This housing stands on a robot's turret and holds the shoulder axle still while the arm swings round it. The datum is the turret's axis at its top face: x right, y forward, z up.

- Turret: flat top 84 mm across. M4 screws come up at (20, -22), (20, 24), (29, -12) and (28, 14).
- Axle: along x at y 20, z 61.5. Its 48 mm flange faces right at x 13.5, with a 22 mm boss 3 mm long, and on a 19 mm radius a 4 mm dowel (forward) and five M4 threads, 60 degrees apart.
- The arm's neck, 60 mm outside and 52 mm inside, turns round the flange and ends at x 13.
- A cable with its plug comes from the turret's middle, under a hood screwed on at x 14.5 (M3, y -13 and 17, z 9.5), and leaves through the hollow axle.
- A cover closes the right side at x 42: six M3 on an 86 mm circle.

Peak torque 40 N m. Rain. 150 a year.

All the arm's moment passes through here, so the drum is one piece of 6061-T6, milled from both sides and the foot, then anodised.

A round pad, 50 mm across, stands 1 mm proud of the left face. It meets the flange, while the face itself stays 1.5 mm clear of the neck. Pad and floor together are 6 mm thick, with a 22.05 mm seat for the boss. The flange's screws go in from the open right side.

The drum is 98 mm across with a 2.5 mm wall, thickened round the six cover screws. Below it the neck stays solid except for a 16 x 23 mm window, which lets the plug through into the hollow.

Four threads, 9 mm deep, hold the foot. If 40 N m tips it about its front edge, the rearmost M4 sees about 440 N, which its preload covers easily.

The model, in CadQuery:

```python
"""Shoulder drum. x and y are the brief's; z counts from the ground, so the turret's top face lies at 176.5."""

import math
import cadquery as cq

CLEAR = {2: 2.4, 2.5: 2.9, 2.9: 3.3, 3: 3.4, 4: 4.5, 5: 5.5, 6: 6.6}
PITCH = {2: 0.4, 2.5: 0.45, 3: 0.5, 4: 0.7, 5: 0.8, 6: 1, 8: 1.25}
EDGE = 0.4  # lead-in at the mouth of the boss's seat
SLIDE = 0.02  # play of the flange's dowel in its hole
FLANGE = (29.5, 35.5)
FLANGE_BOLT_R = 19
FLANGE_PILOT = 22
TURRET_TOP = 176.5
SHOULDER_AT, DRUM_R, DRUM_X, DRUM_SCREW_R = (20, 238), 49, (14.5, 42), 43
TURRET_FLAT_R = 42
NECK_Y = (-27, 30)
NECK_TOP = 187
DRUM_WALL = 2.5
DRUM_FOOT_SCREWS, CABLE_WINDOW, HOOD_SCREWS = [(20, -22), (20, 24), (29, -12), (28, 14)], (36.5, -6, 10, 180, 203), [(-13, 186), (17, 186)]
UPPER_X = -22


def polar(r, angle, centre=(0, 0)):
    return centre[0] + r * math.cos(math.radians(angle)), centre[1] + r * math.sin(math.radians(angle))


def ring(r, count, first=45, centre=(0, 0)):
    return [polar(r, first + k * 360 / count, centre) for k in range(count)]


def side(x, centre=(0, 0)):
    """A workplane across the axle at x, with y and z as its own axes."""
    return cq.Workplane("YZ", origin=(x, *centre))


def tapped(face, d, depth, spots):
    """Blind tapped holes from a face; depth has the sign of their direction. The drill goes three pitches further."""
    thread = face.pushPoints(spots).circle(d / 2).extrude(depth)
    drill = face.pushPoints(spots).circle((d - PITCH[d]) / 2).extrude(depth + math.copysign(3 * PITCH[d], depth))
    return thread.union(drill)


FLANGE_DOWEL, *FLANGE_BOLTS = ring(FLANGE_BOLT_R, 6, 0)
DRUM_SCREWS, DRUM_FLOOR, DRUM_PAD_D = ring(DRUM_SCREW_R, 6, 30, SHOULDER_AT), UPPER_X + FLANGE[1] + 6, 50


def drum_body():
    """From the side, a round drum that runs down into its neck, with its inside corners and outer end rounded."""
    y, z = SHOULDER_AT
    # The drum's left flank is tangent to a circle of radius 25 in the neck
    flank = math.degrees(math.atan2(-26, -22) - math.acos((DRUM_R - 25) / math.hypot(22, 26)))
    normal_y, normal_z = polar(1, flank)
    left = z + (DRUM_R - (NECK_Y[0] - y) * normal_y) / normal_z
    right = z - math.sqrt(DRUM_R**2 - (NECK_Y[1] - y) ** 2)
    return (
        side(DRUM_X[0])
        .moveTo(NECK_Y[0], TURRET_TOP)
        .lineTo(NECK_Y[1], TURRET_TOP)
        .lineTo(NECK_Y[1], right)
        .threePointArc((y, z + DRUM_R), polar(DRUM_R, flank, SHOULDER_AT))
        .lineTo(NECK_Y[0], left)
        .close()
        .extrude(DRUM_X[1] - DRUM_X[0])
        .edges("|X")
        .filter(lambda e: TURRET_TOP + 1 < e.Center().z < z - 20)
        .fillet(5.5)
        .faces("<X")
        .edges("not <Z")
        .fillet(3)
    )


def drum_room():
    """The round room, with notches round the screws and corners of radius 3.2."""
    r, boss, corner = DRUM_R - DRUM_WALL, 3.5, 3.2
    corner_r, reach = r - corner, boss + corner
    turn = math.degrees(math.acos((DRUM_SCREW_R**2 + corner_r**2 - reach**2) / (2 * DRUM_SCREW_R * corner_r)))

    def notch_end(screw, angle):
        centre = polar(corner_r, angle, SHOULDER_AT)
        return tuple(s + (c - s) * boss / reach for s, c in zip(screw, centre))

    room = side(DRUM_FLOOR).moveTo(*polar(r, turn - 30, SHOULDER_AT))
    for k, screw in enumerate(DRUM_SCREWS):
        angle = 30 + 60 * k
        room = (
            room.threePointArc(polar(r, angle - 30, SHOULDER_AT), polar(r, angle - turn, SHOULDER_AT))
            .tangentArcPoint(notch_end(screw, angle - turn), relative=False)
            .threePointArc(polar(DRUM_SCREW_R - boss, angle, SHOULDER_AT), notch_end(screw, angle + turn))
            .tangentArcPoint(polar(r, angle + turn, SHOULDER_AT), relative=False)
        )
    return room.close().extrude(DRUM_X[1] - DRUM_FLOOR)


(x0, x1), (back, y0, y1, z0, z1) = DRUM_X, CABLE_WINDOW
mouth = UPPER_X + FLANGE[1]

drum = drum_body()
drum = drum.cut(
    cq.Workplane("XY", origin=(0, 0, TURRET_TOP))
    .circle(60)
    .circle(TURRET_FLAT_R - 0.5)
    .extrude(NECK_TOP - TURRET_TOP)
)
drum = drum.union(side(mouth, SHOULDER_AT).circle(DRUM_PAD_D / 2).extrude(x0 - mouth))

# Room for the axle's screws, and a window that passes the arm lead's plug
drum = drum.cut(drum_room())
drum = drum.cut(
    side(x0, ((y0 + y1) / 2, (z0 + z1) / 2))
    .rect(y1 - y0, z1 - z0)
    .extrude(back - x0)
    .edges("|X")
    .fillet(3.2)
)

# Seat for the flange's pilot, with a lead-in at its mouth
pilot_r = (FLANGE_PILOT + 0.05) / 2
drum = drum.cut(
    cq.Workplane("XY", origin=(mouth, *SHOULDER_AT))
    .polyline([(0, 0), (0, pilot_r + EDGE), (EDGE, pilot_r), (6, pilot_r), (6, 0)])
    .close()
    .revolve(360, (0, 0), (1, 0))
)

# Dowel and screw holes for the flange of the axle
drum = drum.cut(side(mouth, SHOULDER_AT).pushPoints([FLANGE_DOWEL]).circle((4 + SLIDE) / 2).extrude(6))
drum = drum.cut(side(mouth, SHOULDER_AT).pushPoints(FLANGE_BOLTS).circle(CLEAR[4] / 2).extrude(6))

drum = drum.cut(tapped(side(x1), 3, -7, DRUM_SCREWS))
drum = drum.cut(tapped(side(x0), 3, 7, HOOD_SCREWS))
drum = drum.cut(tapped(cq.Workplane("XY", origin=(0, 0, TURRET_TOP)), 4, 9, DRUM_FOOT_SCREWS))

result = drum
```
